A sliding door on a delivery robot is moved by a gear at each end of a cross shaft, and 6,000 of these gears are needed a year. The gear meshes with an acetal rack of module 1.5 and 20 degrees, whose pitch line lies 16.8 mm from the shaft's centre and which stands from 5 to 13 mm outside the cabinet's side plate. The ground shaft is 7.96 mm in diameter, with a flat 3 mm from its centre at each end; the two flats lie in line, and the two racks stand level. It ends 23 mm outside the plate; a guard 20 mm out has a 21 mm hole for whatever passes through it. A slip clutch limits the drive to 80 N at the rack, which one gear may have to carry alone, dry and indoors.

The pitch line decides the tooth count. With 22 teeth the pitch radius is 16.5 mm, which leaves the mesh 0.3 mm open for the tolerances of the parts around it. With 23 teeth it would be 17.25 mm, and the gear would bind.

The face is 10 mm wide, 1 mm more than the rack on each side. At 80 N the tooth root sees about 80 / (8 x 1.5 x 0.33) = 20 MPa, so C45 needs no hardening. The teeth are 0.1 mm thin at the pitch circle for backlash.

An 18 mm hub, 9 mm long, carries an M4 set screw that bears on the shaft's flat. It ends level with the shaft and passes the guard's hole with 1.5 mm all round.

The blank is turned and its 8 mm bore reamed. The teeth are then hobbed on that bore, so they run true to it. The set screw's hole is drilled and tapped after that, in a jig that holds the gear by its teeth, with a tooth gap in line with the hole. The two gears of a shaft face opposite ways: with the hole off the middle of a gap or a tooth, they couldn't both mesh with their screws square on the flats. Last, the piece is blackened.

The part in CadQuery (millimetres):

```python
"""Pinion. The shaft's axis is z; the teeth begin at z = 0, 4 mm outside the side plate, and the hub points outward, to +z."""

import math
import cadquery as cq

LEAD_IN = 0.5
MODULE = 1.5
TEETH = 22
BACKLASH = 0.2
PITCH, PITCH_R = math.pi * MODULE, MODULE * TEETH / 2
PINION_W = 10
HUB_D = 18
HUB_L = 9
BORE = 8
SIDES = (-1, 1)


def gear_outline():
    """Involute teeth at 20 degrees, one of them on +x."""
    base, root, tip = PITCH_R * math.cos(math.radians(20)), PITCH_R - 1.25 * MODULE, PITCH_R + MODULE

    def involute(r):
        angle = math.acos(min(base / r, 1))
        return math.degrees(math.tan(angle) - angle)

    def point(r, angle):
        return r * math.cos(math.radians(angle)), r * math.sin(math.radians(angle))

    half, step = math.degrees((PITCH / 2 - BACKLASH / 2) / 2 / PITCH_R) + involute(PITCH_R), 360 / TEETH
    flank = [(root, half + 1.2), (root + 0.35, half + 0.2), *((r, half - involute(r)) for r in (base, (base + PITCH_R) / 2, PITCH_R, (PITCH_R + tip) / 2, tip))]
    teeth = cq.Workplane("XY").moveTo(*point(root, -flank[0][1]))
    for turn in (k * step for k in range(TEETH)):
        rising, falling = ([point(r, turn + s * a) for r, a in flank] for s in SIDES)
        teeth = (
            teeth.spline(rising[1:], includeCurrent=True)
            .threePointArc(point(tip, turn), falling[-1])
            .spline(falling[-2::-1], includeCurrent=True)
            .threePointArc(point(root, turn + step / 2), point(root, turn + step - flank[0][1]))
        )
    return teeth.close()


hub = cq.Workplane("XY").circle(HUB_D / 2).extrude(PINION_W + HUB_L)
screw_hole = cq.Workplane("XZ", origin=(0, 0, PINION_W + HUB_L / 2)).circle(4 / 2).extrude(-HUB_D / 2)

pinion = (
    gear_outline()
    .extrude(PINION_W)
    .union(hub)
    .faces(">Z")
    .workplane(origin=(0, 0, 0))
    .hole(BORE)
    .faces(">Z")
    .edges()
    .chamfer(LEAD_IN)
    .faces("<Z")
    .edges(cq.selectors.RadiusNthSelector(0))
    .chamfer(LEAD_IN)
    .cut(screw_hole)
)

result = pinion
```
